- Base plate that carries a whole peristaltic pump on an instrument's front. Positions are mm right and up from the rotor's axis.
- Fills an opening 96 x 102, corner radius 6.5, centred at (-5, -18).
- Behind: M5 standoffs at (-39.5, -55.5), (29.5, -55.5) and (-39.5, 19.5); a NEMA 17 motor with 22 mm pilot and M3 threads at (±15.5, ±15.5).
- In front: pivot post with M4 thread at (-42.5, -7); 4 mm stop pin at (32, 3.5); knob bush with 10.03 mm spigot at (0, -57).
- Two tube retainers take 2.9 mm screws at (±31, 22.5) and have 2 mm pegs at (27.6, 25.4) and (-27.6, 19.6).
- Pivot, stop and rotor together set a 1.3 mm tube gap.
- The clamp loads the bush with 33 N, 25 mm in front of the plate.
- Wiped with ethanol; 100 a year.

Position matters more than strength here. An error between rotor, pivot and stop goes into the 1.3 mm gap. The plate is therefore milled, and every hole can be made from the front in one set-up.

The blank is 95 x 101 mm, which leaves 0.5 mm all round in the opening. It is 5 mm thick, so the bush and the stop pin each get a 5 mm long press seat; the pin's hole is 3.97 mm. The clamp's 33 N at 25 mm gives 825 N mm. Bush and screw sinks leave 65 mm of width: 825 / (65 x 5² / 6) = 3 MPa, very little for 6061-T6.

The motor's pilot sits in a 22.1 mm hole, which centres the shaft; the screws only hold. Motor and standoff screws are countersunk, so the front wipes clean. Under the M5 countersinks about 3 mm of plate remains. Anodising protects the face from wear and cleaning.

The model, in CadQuery:

```python
"""Pump plate."""

import cadquery as cq

PRESS = 0.03


def grid(dx, dy, x=0, y=0):
    """The four corners of a dx by dy pattern about x, y."""
    return [(x + i * dx / 2, y + j * dy / 2) for j in (-1, 1) for i in (-1, 1)]


PLATE_T = 5
PLATE_AT, PLATE, PLATE_R = (-5, -18), (95, 101), 6
PLATE_SCREWS, MOTOR_SCREWS = grid(69, 75, *PLATE_AT)[:3], grid(31, 31)  # NEMA 17
PIVOT = (-42.5, -7)
TAB_TOP = 1.5
STOP_AT = (32, TAB_TOP + 2)
PIN_HOLE = 4 - PRESS
MOTOR_PILOT = 22.1
KNOB_DROP = 57
BUSH_D = 10
RETAINER_AT = (27, 22.5)
RETAINER_SCREW = (4, 0)
RETAINER_PEG = (0.6, 2.9)
RETAINERS = (-1, 1)


def on_plate(s, x, y):
    """A point of a retainer, in the pump plate's x and y."""
    return (s * (RETAINER_AT[0] + x), RETAINER_AT[1] + s * y)


PLATE_SINKS = [(PLATE_SCREWS, 5.5, 9.6), (MOTOR_SCREWS, 3.4, 6.9)]
PLATE_HOLES = [
    ([PIVOT], 4.1),
    ([on_plate(s, *RETAINER_SCREW) for s in RETAINERS], 3.1),
    ([on_plate(s, *RETAINER_PEG) for s in RETAINERS], 2.2),
]

plate = (
    cq.Workplane("XY")
    .moveTo(*PLATE_AT)
    .rect(*PLATE)
    .extrude(-PLATE_T)
    .edges("|Z")
    .fillet(PLATE_R)
)
for places, d, sink in PLATE_SINKS:
    plate = plate.pushPoints(places).cskHole(d, sink, 90)
for places, d in PLATE_HOLES + [([(0, 0)], MOTOR_PILOT), ([(0, -KNOB_DROP)], BUSH_D), ([STOP_AT], PIN_HOLE)]:
    plate = plate.pushPoints(places).hole(d)

result = plate
```
